Inside the knee of a wearable chair, a turning stop must never rest halfway, so a sprung slider has to press on its cam and throw it to one end or the other. The slider runs in a blind nylon pocket 17.8 mm deep, 7.5 by 4.7 mm at its floor and widening by 0.6° a side; measured from that floor, the cam meets it at 23.1 mm at rest and drives it back to 18.8 mm as the cam's point goes by, both flanks having a 12.4 mm radius. A coil spring 4 mm in diameter and 17.6 mm long at rest stands on the same floor and pushes with 10 to 18 N; damp gets in, nobody will grease it, and the yearly need is 40,000.

Spring and slider share a pocket hardly longer than the spring itself. A solid slider in front of the spring would be only 5.5 mm long and would tilt. I therefore give it two legs that reach back on each side of the spring, for 18 mm in all. At rest 12.7 mm of it is still in the pocket, nearly three times its height, and fully pressed its legs stay 0.8 mm off the floor.

The section is 7.2 by 4.4 mm, which leaves 0.3 mm of play at the tight end. A slot 4.2 mm wide takes the spring and leaves legs of 1.5 mm.

The nose is a wedge with a 1.2 mm radius, small enough to slip off the cam's point to either side.

Acetal runs dry on nylon and hardly swells in the wet. The piece is symmetrical about its middle plane, so a two-plate mould makes it without slides, and it can go in either way up.

CAD program (build123d, mm):

```python
"""Detent plunger. A wedge nose at the origin, and two legs that guide it and straddle its spring."""

from math import sqrt
from build123d import *

PLAY = 0.2
PLUNGER_W, PLUNGER_H, PLUNGER_L, NOSE_R, NOSE_L = 7.2, 4.4, 18, 1.2, 5.5
DETENT_D = 4


def outline(*corners, mode=Mode.ADD):
    """A polygon through corners given either way round."""
    area = sum(a[0] * b[1] - a[1] * b[0] for a, b in zip(corners, corners[1:] + corners[:1]))
    return Polygon(*(corners if area > 0 else corners[::-1]), align=None, mode=mode)


def span(x0, x1, y0, y1, mode=Mode.ADD):
    """A rectangle between limits."""
    return outline((x0, y0), (x1, y0), (x1, y1), (x0, y1), mode=mode)


half = PLUNGER_H / 2
point = NOSE_R * (sqrt(2) - 1)
with BuildPart() as plunger:
    with BuildSketch(Plane.YZ) as side:
        outline((point, 0), (point - half, half), (-PLUNGER_L, half), (-PLUNGER_L, -half), (point - half, -half))
        fillet(side.vertices().sort_by(Axis.X)[-1], NOSE_R)
        chamfer(side.vertices().group_by(Axis.X)[0], 0.5)
    extrude(amount=PLUNGER_W / 2, both=True)
    with BuildSketch():
        span(-(DETENT_D + PLAY) / 2, (DETENT_D + PLAY) / 2, -PLUNGER_L, -NOSE_L)
    extrude(amount=half, both=True, mode=Mode.SUBTRACT)

result = plunger.part
```
